- Clamps two rods that carry a drone's camera head to the end of a hub on the roll axis. Loosened, it must let both rods slide lengthwise, so that the head can be balanced.
- Datum: the hub's axis and end face.
- Hub: 28 mm outside, 24 mm bore. The rods, 6 mm in diameter, lie 7 mm either side of the axis, sunk to half their thickness in its end.
- Two M3 threads deep in the hub, on the line midway between the rods, 9 mm either side of the axis.
- Load: about 1 kg, 95 mm beyond the rods, at up to 14 g in a touchdown. That is 13 N m, trying to lift one rod off the hub.
- Nothing should stick out past the hub's side.
- 60 a year.

13 N m over rods 14 mm apart lifts one of them with about 930 N. Two M3 bolts at 1.2 N m pull about 2,000 N each, so each rod is held down with about 2,000 N.

The cap is a 28 mm disc, level with the hub, laser-cut from 5 mm 6061. Two straight seats of 6 mm diameter are then milled across it. They are 2.5 mm deep, not 3, so a 0.5 mm gap stays between cap and hub and the bolts squeeze the rods, not the faces. Because the seats run right across, the rods slide once the bolts are eased.

The bolts pull on the middle line and the rods push 7 mm away, which bends the cap with 14 N m. Between the two 3.4 mm holes and the rim 21 mm of width is left, so 5 mm gives about 160 MPa. At 4 mm it would be 250 MPa, past the yield of 240.

A very hard touchdown may still turn the rods by an estimated 1.6°, which is to be tested.

The part in build123d (millimetres):

```python
"""Rod cap, about the hub's axis. z = 0 is the cap's face toward the hub, 0.5 mm beyond the hub's end face; +z points away from the hub, and the rods run along y."""

from build123d import *

M3_CLEAR = 3.4
ROD_D = 6
ROD_Z = 7
ROLL_HUB_D = 28
ROD_CAP_T = 5
ROD_CAP_GAP = 0.5
ROD_CAP_BOLTS = [(0, -9), (0, 9)]
LOW = (Align.CENTER, Align.CENTER, Align.MIN)
CUT = Mode.SUBTRACT


def rod(d, a, b, mode=Mode.ADD):
    """A round boss, or with CUT a hole, from a to b."""
    run = Vector(b) - Vector(a)
    add(Solid.make_cylinder(d / 2, run.length, Plane(a, z_dir=run)), mode=mode)


def holes(d, places, z0, z1):
    add([Solid.make_cylinder(d / 2, z1 - z0, Plane((x, y, z0))) for x, y in places], mode=CUT)


with BuildPart() as cap:
    Cylinder(ROLL_HUB_D / 2, ROD_CAP_T, align=LOW)
    holes(M3_CLEAR, ROD_CAP_BOLTS, 0, ROD_CAP_T)
    for x in (-ROD_Z, ROD_Z):
        rod(ROD_D, (x, -ROLL_HUB_D, -ROD_CAP_GAP), (x, ROLL_HUB_D, -ROD_CAP_GAP), CUT)

result = cap.part
```
